A motor shaft has to be pushed forward into its far bearing with 0.4 to 0.8 N, and there is hardly any length for the spring. Datum: the flat rear face of the 8 mm motor can, on the axis. The shaft's domed end lies 0.15 to 0.25 mm inside that face; in an overload it comes back flush with it, and the spring must survive. A 7.4 mm end plate covers the spring and is welded to the can through the spring's edge. Two 0.8 mm pegs stand 2.1 mm from the axis, at 108° either side of a clearance slot. It is 0.6 mm deep at the axis, shallower farther out. It starts 0.6 mm short of the axis and ends 2.9 mm past it, widening from 1.2 mm at the axis to 2.9 mm. The shaft turns at 2,880 rpm, greased. Half a million a year.

A flat leaf with a tongue cut out of it adds only its own thickness to the length. The disc is 7.4 mm, to be caught under the end plate's rim, with two 0.9 mm holes for the pegs.

The tongue follows the slot: 2.7 mm from root to axis, tapering from 2.4 to 0.8 mm. In 0.08 mm strip it gives about 2.4 N/mm. Bent so that it would stand 0.25 mm beyond the shaft's end if free, it presses with 0.6 N, and with 0.48 to 0.72 N over the shaft's tolerance. The program draws the tongue as fitted, 0.2 mm above the disc at the axis. It must be formed to stand 0.45 mm above it when free, a bend of about 9.5°: made as drawn, it would not press at all on a shaft at its nominal 0.2 mm.

With the shaft flush the deflection is 0.45 mm and the force 1.1 N. At the root that is 1.08 × 2.7 / (2.4 × 0.08² / 6), about 1,140 MPa, so it has to be extra-hard 301 strip, with a proof stress of at least 1,275 MPa; full-hard strip is only sure of about 1,000 MPa and could take a set. A slit of 0.3 mm frees the tongue, and its round ends reach past the root so that no sharp corner sits at the highest stress.

CAD program (build123d, mm):

```python
"""Preload spring, drawn as fitted: the free tongue is bent further by TONGUE_FREE, to stand 0.45 up at the axis.
z = 0 is the can's rear face, +z points into the motor, and the tongue's root lies on +x."""

import math
from build123d import *

LEAF_T, LEAF_BEND, LEAF_SLIT = 0.08, 0.4, 0.3
TONGUE_L, TONGUE_ROOT, TONGUE_TIP = 2.7, 2.4, 0.8  # root to axis, and its widths at both
FLOAT = 0.2  # the shaft's end can go back so far before the end plate stops it
LEAF_SET = 0.25  # the free tongue stands so much further forward
TONGUE_ANGLE, TONGUE_FREE = (math.degrees(math.atan(lift / TONGUE_L)) for lift in (FLOAT, LEAF_SET))
CLAWS = 5  # the motor has twice as many poles, and their pitch sets out the pegs
POLE = 180 / CLAWS
PEG_HOLE = 0.9
PEG_R = 2.1
PEG_ANGLE = 3 * POLE  # from the direction of the tongue's root, to either side
PLATE_D = 7.4


def step(point, heading, length):
    """The point that lies length further on along heading."""
    return point[0] + length * math.cos(math.radians(heading)), point[1] + length * math.sin(math.radians(heading))


def rounded(corners):
    """A face through corners (x, y) or (x, y, radius)."""
    with BuildSketch(mode=Mode.PRIVATE) as face:
        with BuildLine():
            Polyline(*[c[:2] for c in corners], close=True)
        make_face()
        for x, y, radius in (c for c in corners if len(c) == 3):
            fillet(face.vertices().sort_by_distance((x, y, 0))[0], radius)
    return face.sketch


def tongue_outline(grow=0.0):
    """The flat tongue, from its root on +x to its round tip past the axis; with grow, the room round it."""
    taper = (TONGUE_ROOT - TONGUE_TIP) / 2 / TONGUE_L
    end = TONGUE_TIP / 2 + grow
    half = [(TONGUE_L + grow, TONGUE_ROOT / 2 + grow + grow * taper), (-end, end * (1 - taper), end / 2)]
    return half + [(x, -y, *radius) for x, y, *radius in half[::-1]]


def leaf_slit():
    """The slit that frees the tongue; its round ends reach past the root."""
    outer, inner = tongue_outline(LEAF_SLIT), tongue_outline()
    ends = [(TONGUE_L + LEAF_SLIT, y, LEAF_SLIT / 3) for _, y in (outer[-1], inner[-1], inner[0], outer[0])]
    return [*outer[1:-1], *ends[:2], *inner[::-1], *ends[2:]]


def pegs():
    """Centres of the two pegs, which locate leaf and end plate."""
    return [step((0, 0), side * PEG_ANGLE, PEG_R) for side in (-1, 1)]


root = Axis((TONGUE_L, 0, LEAF_BEND), (0, 1, 0))
with BuildPart() as spring:
    with BuildSketch():
        Circle(PLATE_D / 2)
        add(rounded(leaf_slit()), mode=Mode.SUBTRACT)
        add(rounded(tongue_outline()), mode=Mode.SUBTRACT)
        with Locations(*pegs()):
            Circle(PEG_HOLE / 2, mode=Mode.SUBTRACT)
    extrude(amount=-LEAF_T)
    with BuildSketch(Plane.YZ.offset(TONGUE_L)):
        Rectangle(TONGUE_ROOT, LEAF_T, align=(Align.CENTER, Align.MAX))
    revolve(axis=root, revolution_arc=TONGUE_ANGLE)
    with BuildSketch(Plane(Pos(root.position) * Rot(0, TONGUE_ANGLE, 0) * Pos(-root.position))):
        add(rounded(tongue_outline()))
    extrude(amount=-LEAF_T)

result = spring.part
```
